The inner end of a slide's aluminium drive rod must not rub on the aluminium bore round it. A ring between the two prevents that.

- Bore: 19 mm, smooth, anodised. The ring slides 51 mm along it at up to 100 mm/s.
- Rod: a seat 15.5 mm in diameter and 5 mm long, between a shoulder and a nut's flange, both 18 mm across. The rod itself has 0.5 mm of room all round in the bore.
- The ball screw sets the rod's line, so the ring must guide without forcing it.
- Side load: a few newtons.
- There is no planned lubrication, and the air is dry.
- The nut is screwed on after the ring, so the ring need not open.
- 1,500 a year.

Acetal slides dry on anodised aluminium, and the load is only a few newtons, so wear should be small. The ring is turned and bored from rod in one chucking, then faced; a mould wouldn't pay for so simple a piece.

All three fits have 0.15 mm of play: 18.85 mm outside, 15.65 mm in the bore, and 4.85 mm long. The ring thus floats on the rod as well as in the body, and the rod can follow the screw by 0.15 mm to each side before the ring pushes back. That is well inside the 0.5 mm at which metal would touch metal.

The wall is 1.6 mm. The outer edges are chamfered by 0.3 mm to lead the ring into the bore.

CAD program (OpenSCAD, mm):

```openscad
// Guide ring.

$fn = 96;

edge = 0.3;  // lead-in and broken edge
bore_d = 19;
ring_seat_d = 15.5;
ring_l = 5;
ring_play = 0.15;
guide_ring = [bore_d - ring_play, ring_seat_d + ring_play, ring_l - ring_play];  // outside, bore, length

module ring(outside, bore, length, edge = 0) {
    rotate_extrude()
        polygon([
            [bore / 2, 0],
            [outside / 2 - edge, 0],
            [outside / 2, edge],
            [outside / 2, length - edge],
            [outside / 2 - edge, length],
            [bore / 2, length]
        ]);
}

ring(guide_ring[0], guide_ring[1], guide_ring[2], edge);
```
